At a robot's knee, a flat motor drive has to be held on the end of the thigh; this is the outer of two halves that meet at z = 0. From the knee's axis, z points outward and x up the thigh. The drive is 98 mm across. Its flange faces outward at z = 38.6, with a 56 mm pilot 5.5 mm high and eight M3 threads on an 85 mm circle, the first on x. Its output turns beyond the pilot. The thigh is a 20 x 20 profile centred on z = 0 that ends at x = 54. Two 5 mm dowels cross it at x = 60 and 93 and reach z = 17.5. Between them, at x = 76, a 6.3 mm hole runs through it along z for a spacer. The peak torque is 32 N m either way, and the winding is kept below 90 °C. The drive needs air. Four are needed a year.

Four a year rules out a mould, and the shape is a drum running into a socket, so it is printed, in ASA for the motor's warmth. It lies outer face down, which makes the drive's seat a clean top face.

Screws would creep into plastic, so each of the eight M3 is tightened on a metal sleeve pressed into the 4.4 mm wall. The sleeves also carry the torque: 32 N m over eight, 42.5 mm out, is 94 N each, or 5 MPa on 6 x 3 mm.

The thigh's socket is 20.4 mm wide and only gives room. The reamed dowel holes locate it; shared with the other half, they see about 13 MPa. Three more holes at x = 76 take spacers that clamp both halves. Windows 58 mm long in both flanks let air to the drive, and pockets beside the thigh save material.

The model, in CadQuery:

```python
"""Knee shell. The eight sleeves that are pressed into its wall and screwed tight on the actuator's flange take the motor's torque, with 5 MPa at its peak."""

import math
import cadquery as cq

BAR = 20
PRINT_PLAY = 0.2
CASE_D = 98
PILOT_D = 56
MOUNT_PCD = 85
MOUNT_N = 8
PIN_SLIP = 5.03
KNEE_R, KNEE_TOP, KNEE_TOP_W, KNEE_TOP_R, KNEE_EDGE = 55, 102, 70, 24, 3
KNEE_SHELL_H, KNEE_WALL, KNEE_SHOULDER, KNEE_SHOULDER_R = 43, 4.4, (38, 24), 18
KNEE_FACE, KNEE_POCKET = KNEE_SHELL_H - KNEE_WALL, CASE_D + 0.6
KNEE_BOLT_X, KNEE_BOLTS, KNEE_BOLT_SEAT, THIGH_END = 76, (-24, 0, 24), 24, 54
KNEE_DOWELS = (60, 93)
DOWEL_L = 35
DOWEL_PLAY = 1
KNEE_WINDOW = (-26, 32)
KNEE_WINDOW_H = 35
KNEE_WINDOW_R = 6
KNEE_RIB, KNEE_SPINE, KNEE_BAYS = 3.6, 14, ((35.6, 70, 32), (82, 102, 17))  # pockets beside the thigh: wall, half the spine; from, to and depth
KNEE_LEAD = 1.5
MOUNT_SLEEVE = 3
SLEEVE_TIGHT, SLEEVE_HOLE, SLEEVE_SEAT = 5.93, 6.3, 9.4  # their holes at the flange and elsewhere, and their washers' seats


def polar(r, angle):
    return r * math.cos(math.radians(angle)), r * math.sin(math.radians(angle))


def bolt_circle(pcd, count, clock=0):
    return [polar(pcd / 2, clock + 360 * k / count) for k in range(count)]


def tangent(point, r):
    """Where a line from a point above the x axis touches the top of a circle round the origin."""
    lean = math.degrees(math.acos(r / math.hypot(*point)))
    return polar(r, math.degrees(math.atan2(point[1], point[0])) + math.copysign(lean, point[0]))


def rounds(points, d, start, height):
    """Equal cylinders that stand on the level start."""
    return cq.Workplane("XY", origin=(0, 0, start)).pushPoints(points).circle(d / 2).extrude(height)


LINK_HOLES = bolt_circle(MOUNT_PCD, MOUNT_N)  # over the eight M3 threads in the drive's flange, the first on x


def knee_outline():
    """The closed outline, with its top corners still sharp."""
    x, y = tangent((KNEE_TOP, KNEE_TOP_W / 2), KNEE_R)
    return (
        cq.Workplane("XY")
        .moveTo(x, -y)
        .lineTo(KNEE_TOP, -KNEE_TOP_W / 2)
        .lineTo(KNEE_TOP, KNEE_TOP_W / 2)
        .lineTo(x, y)
        .threePointArc((-KNEE_R, 0), (x, -y))
        .close()
    )


def knee_skin():
    """The outside of the shell: a drum that runs up into the thigh's socket, with a sloping shoulder outside."""
    run, fall = KNEE_SHOULDER
    front = (
        cq.Workplane("XZ", origin=(0, 2 * KNEE_R, 0))
        .polyline([
            (-2 * KNEE_R, -KNEE_R),
            (KNEE_TOP + run, -KNEE_R),
            (KNEE_TOP + run, KNEE_SHELL_H - 2 * fall),
            (KNEE_TOP - run, KNEE_SHELL_H),
            (-2 * KNEE_R, KNEE_SHELL_H),
        ])
        .close()
        .extrude(4 * KNEE_R)
        .edges(cq.selectors.NearestToPointSelector((KNEE_TOP - run, 0, KNEE_SHELL_H)))
        .fillet(KNEE_SHOULDER_R)
    )
    return (
        knee_outline()
        .extrude(KNEE_SHELL_H)
        .edges("|Z and >X")
        .fillet(KNEE_TOP_R)
        .intersect(front)
        .edges("not (|Z or <Z or (|Y and (not >X)))")  # the rim of the top and its shoulder
        .fillet(KNEE_EDGE)
    )


KNEE_BOLT_HOLES, DOWEL_HOLES, DOWEL_DEPTH = [(KNEE_BOLT_X, y) for y in KNEE_BOLTS], [(x, 0) for x in KNEE_DOWELS], DOWEL_L / 2 + DOWEL_PLAY
THIGH_SOCKET = (KNEE_TOP, BAR + 2 * PRINT_PLAY, BAR)


def knee_bays(start, end, depth):
    """One pair of pockets in the face where the shells meet."""
    return (
        knee_outline()
        .offset2D(-KNEE_RIB)
        .extrude(depth)
        .edges("|Z and >X")
        .fillet(KNEE_TOP_R - KNEE_RIB)
        .intersect(
            cq.Workplane("XY")
            .box(end - start, 2 * KNEE_R, depth, centered=(False, True, False))
            .translate((start, 0, 0))
        )
        .cut(cq.Workplane("XY").circle(KNEE_POCKET / 2 + KNEE_RIB).extrude(depth))
        .cut(cq.Workplane("XY").rect(2 * KNEE_TOP, 2 * KNEE_SPINE).extrude(depth))
    )


# the drive's pocket with its lead-in, and the pilot's hole
bore = (
    cq.Workplane("XZ")
    .polyline([
        (0, 0),
        (KNEE_POCKET / 2 + KNEE_LEAD, 0),
        (KNEE_POCKET / 2, KNEE_LEAD),
        (KNEE_POCKET / 2, KNEE_FACE),
        (PILOT_D / 2 + PRINT_PLAY, KNEE_FACE),
        (PILOT_D / 2 + PRINT_PLAY, KNEE_SHELL_H),
        (0, KNEE_SHELL_H),
    ])
    .close()
    .revolve(360, (0, 0, 0), (0, 1, 0))
)

window = (
    cq.Workplane("XY")
    .box(KNEE_WINDOW[1] - KNEE_WINDOW[0], 4 * KNEE_R, 2 * KNEE_WINDOW_H)
    .edges("|Y")
    .fillet(KNEE_WINDOW_R)
    .translate((sum(KNEE_WINDOW) / 2, 0, 0))
)

socket = cq.Workplane("XY").box(*THIGH_SOCKET, centered=(False, True, True)).translate((THIGH_END, 0, 0))

shell = knee_skin().cut(bore).cut(window).cut(socket)
for start, end, depth in KNEE_BAYS:
    shell = shell.cut(knee_bays(start, end, depth))
shell = shell.cut(rounds(DOWEL_HOLES, PIN_SLIP, 0, DOWEL_DEPTH))
for holes, d, start, seat in (
    (LINK_HOLES, SLEEVE_TIGHT, KNEE_FACE, KNEE_FACE + MOUNT_SLEEVE),
    (KNEE_BOLT_HOLES, SLEEVE_HOLE, 0, KNEE_BOLT_SEAT),
):
    shell = shell.cut(rounds(holes, d, start, KNEE_SHELL_H))
    shell = shell.cut(rounds(holes, SLEEVE_SEAT, seat, KNEE_SHELL_H))

result = shell
```
